Design the driven shaft that pushes filament into a 3D printer's nozzle. Positions run along the shaft from the filament's axis, positive toward the motor.

The filament is 1.75 mm thick and passes 4.35 mm from the shaft's axis. Two flanged bearings, 3 x 7 x 3 mm, have their inner faces at -6 and +16 mm. A drive gear with a 5.00 mm bore sits from 10.5 to 14.5 mm. A sprung second wheel presses from the filament's other side. Your shaft turns it through its 17 teeth of module 0.5, from 3 to 6 mm, at equal speed. The centres are 8.5 mm apart when empty and about 8.7 mm with filament.

Up to 2.6 mm the shaft turns in a bore of 8.8 mm; beyond that, 11 mm is free. The filament resists with 85 N, the wheels squeeze it with 60 N, and the torque is 0.31 N m. 3,000 a year.

Equal speed means 17 teeth here too. Gear and feed wheel are one piece with the shaft, so nothing can slip between them. It is turned from 16MnCr5, hobbed and case-hardened against abrasive filament. Journals and gear seat are ground.

The feed wheel is 8.2 mm across, so two of them don't touch at 8.5 mm. A round groove of 1 mm radius centres the filament. Its floor is 7.2 mm across and stands 0.75 mm from the filament's axis, so it bites 0.125 mm. The hob runs on through this wheel, which gives the groove's flanks teeth.

The drive gear presses onto a 5.02 mm seat against a 6.4 mm shoulder. The 3 mm journals have shoulders that leave 0.1 mm of end play.

Grip and push add up to 104 N, of which the near bearing takes 73 N. Where the 4.2 mm neck meets the wheel, that bends the shaft with 73 x 4.5 / 7.27 = 45 MPa.

The part in CadQuery (millimetres):

```python
"""Feed shaft."""

import math
import cadquery as cq

CASE_FLOOR = 16
CHAMBER_X = -6
GEAR_W = 4
FEED_M = 0.5
FEED_TEETH = 17
FEED_D = 7.2
BACKLASH = 0.06
FEED_LAND_D = 8.2
FEED_GROOVE_R = 1
FEED_GEAR_X = (3, 6)
GEAR_X = 10.5


def turned(profile):
    """A round body from its half section (radius, z)."""
    return cq.Workplane("XZ").polyline(profile).close().revolve(360, (0, 0), (0, 1))


def gear_outline(plane, module, teeth):
    """Involute teeth of 20 degrees, the first one on +x."""
    pitch = module * teeth / 2
    base, root, tip = pitch * math.cos(math.radians(20)), pitch - 1.25 * module, pitch + module
    roll = lambda r: math.tan(a := math.acos(min(base / r, 1))) - a
    half = lambda r: (math.pi * module / 2 - BACKLASH) / (2 * pitch) + roll(pitch) - roll(r)
    spot = lambda r, a: (r * math.cos(a), r * math.sin(a))
    low = max(base, root)
    mid = (low + tip) / 2
    wire = plane.moveTo(*spot(root, half(low) - 2 * math.pi / teeth))
    for a in [2 * math.pi * k / teeth for k in range(teeth)]:
        wire = wire.lineTo(*spot(root, a - half(low)))
        if low > root:
            wire = wire.lineTo(*spot(low, a - half(low)))
        wire = (
            wire.threePointArc(spot(mid, a - half(mid)), spot(tip, a - half(tip)))
            .lineTo(*spot(tip, a + half(tip)))
            .threePointArc(spot(mid, a + half(mid)), spot(low, a + half(low)))
        )
        if low > root:
            wire = wire.lineTo(*spot(root, a + half(low)))
    return wire.close()


FEED_TIP = FEED_M * (FEED_TEETH + 2) / 2
FEED_NECK, END_PLAY = FEED_GEAR_X[0] - 1.1, 0.1  # where the relief before the teeth begins; the shaft's play between its bearings
FEED_LAND = [(FEED_LAND_D / 2, -3), (FEED_LAND_D / 2, FEED_NECK), (FEED_D / 2, FEED_NECK), (FEED_D / 2, FEED_GEAR_X[0]), (FEED_TIP, FEED_GEAR_X[0]), (FEED_TIP, FEED_GEAR_X[1])]
FEED_HOBBED = (FEED_LAND[0][1], FEED_GEAR_X[1])
FEED_SHAFT = [(1.2, CHAMBER_X - 2.8), (1.5, CHAMBER_X - 2.5), (1.5, CHAMBER_X), (2.1, CHAMBER_X), (2.1, -3), *FEED_LAND, (3.2, FEED_GEAR_X[1]), (3.2, GEAR_X), (2.51, GEAR_X), (2.51, GEAR_X + GEAR_W), (2.1, GEAR_X + GEAR_W + 0.5),
              (2.1, CASE_FLOOR - END_PLAY), (1.5, CASE_FLOOR - END_PLAY), (1.5, CASE_FLOOR + 2.5), (1.2, CASE_FLOOR + 2.8)]


def cut_teeth(body, module, teeth, z0, z1):
    blank = cq.Workplane("XY", origin=(0, 0, z0)).circle(module * (teeth + 4) / 2)
    gaps = gear_outline(blank, module, teeth).extrude(z1 - z0)
    return body.cut(gaps)


def feed_wheel(profile):
    """Its round groove centres the filament. The hob runs on through the land, so the groove's flanks bite with teeth; its floor lies 0.025 below their roots and is knurled, which isn't drawn."""
    groove = cq.Workplane(obj=cq.Solid.makeTorus(FEED_D / 2 + FEED_GROOVE_R, FEED_GROOVE_R))
    return cut_teeth(turned(profile).cut(groove), FEED_M, FEED_TEETH, *FEED_HOBBED)


shaft = feed_wheel([(0, FEED_SHAFT[0][1]), *FEED_SHAFT, (0, FEED_SHAFT[-1][1])])

result = shaft
```
